One ring must seal a piston against air from either side, in turn.

- Bore: Ø63, hard anodised. Piston groove: Ø54 at its floor, 3.15 mm wide, in a Ø62.8 rim.
- On its way in, the ring passes an air hole in a Ø64.2 relief and must not touch it.
- Stroke 10.2 mm, up to 500 mm/s, two shifts a day.
- 0.05 to 1.0 MPa, proof 1.5 MPa. The piston must start at the lowest pressure.
- Air is filtered but not lubricated. Grease is applied only at assembly.
- −10 to 60 °C; stretched over the rim by hand on a cone.
- 20,000 a year.

Two lip seals would need two grooves; a single symmetrical ring seals both ways in one. It is moulded in nitrile, which stretches over the rim and suits the air, grease and temperature.

The section is 4.9 mm tall in a 4.5 mm gap, a squeeze of 0.4 mm, kept light for starting at 0.05 MPa. Free, it measures Ø63.8 and so passes the Ø64.2 relief untouched.

A round crown on a 1.8 mm stem touches the bore in a narrow band. The foot is 2.9 mm wide and steadies the ring in its groove. The stem alone could lean about 0.7 mm each way, so 24 ribs on each flank, also 2.9 mm over both, hold it upright. The pockets between them store grease.

The mould parts at 45° on the crown and at the foot's corner, away from both sealing bands.

CAD program (build123d, mm):

```python
"""Piston seal. Round crown on a narrow stem and a wide foot; ribs on both flanks leave pockets for grease. Middle on z = 0."""

from build123d import *

PISTON_GROOVE_D = 54
PSEAL_H, PSEAL_W, PSEAL_STEM, PSEAL_FOOT = 4.9, 2.9, 1.8, 1.4  # squeezed 0.4, lightly enough to start at 0.5 bar
PSEAL_RIBS, PSEAL_RIB_W, PSEAL_RIB_H = 24, 1.5, 3.7  # ribs between the grease pockets

root = PISTON_GROOVE_D / 2
with BuildPart() as seal:
    with BuildSketch(Plane.XZ):
        with Locations((root, 0)):
            Rectangle(PSEAL_FOOT, PSEAL_W, align=(Align.MIN, Align.CENTER))
        with Locations((root + PSEAL_H / 2, 0)):
            SlotOverall(PSEAL_H, PSEAL_STEM)
    revolve(axis=Axis.Z)
    with PolarLocations(root + PSEAL_FOOT / 2, PSEAL_RIBS):
        Box(PSEAL_RIB_H - PSEAL_FOOT / 2, PSEAL_RIB_W, PSEAL_W, align=(Align.MIN, Align.CENTER, Align.CENTER))

result = seal.part
```
